In a wheeled inspection robot, a 3 mm equipment tray stands above an 8 mm base plate, and eight of these parts hold the two 205 mm apart, face to face. Each plate has a 9 mm hole on the part's axis, which a tool reaches from the plate's far side only; nothing else stands within 15 mm of that axis. A 3 g shock on the camera head above the tray pulls or pushes one part with up to 2 kN, the bay is open to damp, and 800 are needed a year.

The part is a spacer that must hold in both directions, so it gets a thread in each end. I saw it from 6061 hexagon bar, 17 mm across flats, to 205 mm. The flats let a spanner hold it while the screws are drawn, so no second operation is needed for a grip. At 19.6 mm over the corners it stays well inside the 15 mm radius.

The 9 mm holes suit M8. Each thread is 20 mm deep, 2.5 diameters, because aluminium threads are weaker than the steel screw. The weakest section is the threaded end: 250 − 50 = 200 mm², so 2 kN gives 10 MPa. Buckling of so short a bar is no concern. Aluminium needs no coating in the damp bay. The two sawn faces set the height of the tray, so all eight are cut against the same stop.

CAD program (CadQuery, mm):

```python
"""Frame post."""

import math
import cadquery as cq

PITCH = {1.6: 0.35, 2: 0.4, 2.5: 0.45, 3: 0.5, 4: 0.7, 5: 0.8, 6: 1, 8: 1.25}  # ISO coarse threads
BASE_Z1 = 180
TRAY_Z0 = 385
POST_AF = 17


def blind_hole(d, depth):
    """A drilled hole with its 140 degree point, down from the origin."""
    point = d / 2 * math.tan(math.radians(20))
    return (
        cq.Workplane("XZ")
        .polyline([(0, 0), (d / 2, 0), (d / 2, -depth), (0, -depth - point)])
        .close()
        .revolve(360, (0, 0), (0, 1))
    )


def through_hole(d, depth):
    return cq.Workplane("XY").circle(d / 2).extrude(-depth)


def tapped_hole(d, depth):
    """A blind thread; its tap drill goes three pitches deeper."""
    return through_hole(d, depth).union(blind_hole(round(d - PITCH[d], 1), depth + 3 * PITCH[d]))


def post(length):
    hole = tapped_hole(8, 20)
    return (
        cq.Workplane("XY")
        .polygon(6, POST_AF / math.cos(math.radians(30)))
        .extrude(length)
        .cut(hole.mirror("XY"))
        .cut(hole.translate((0, 0, length)))
    )


def make_frame_post():
    return post(TRAY_Z0 - BASE_Z1)


result = make_frame_post()
```
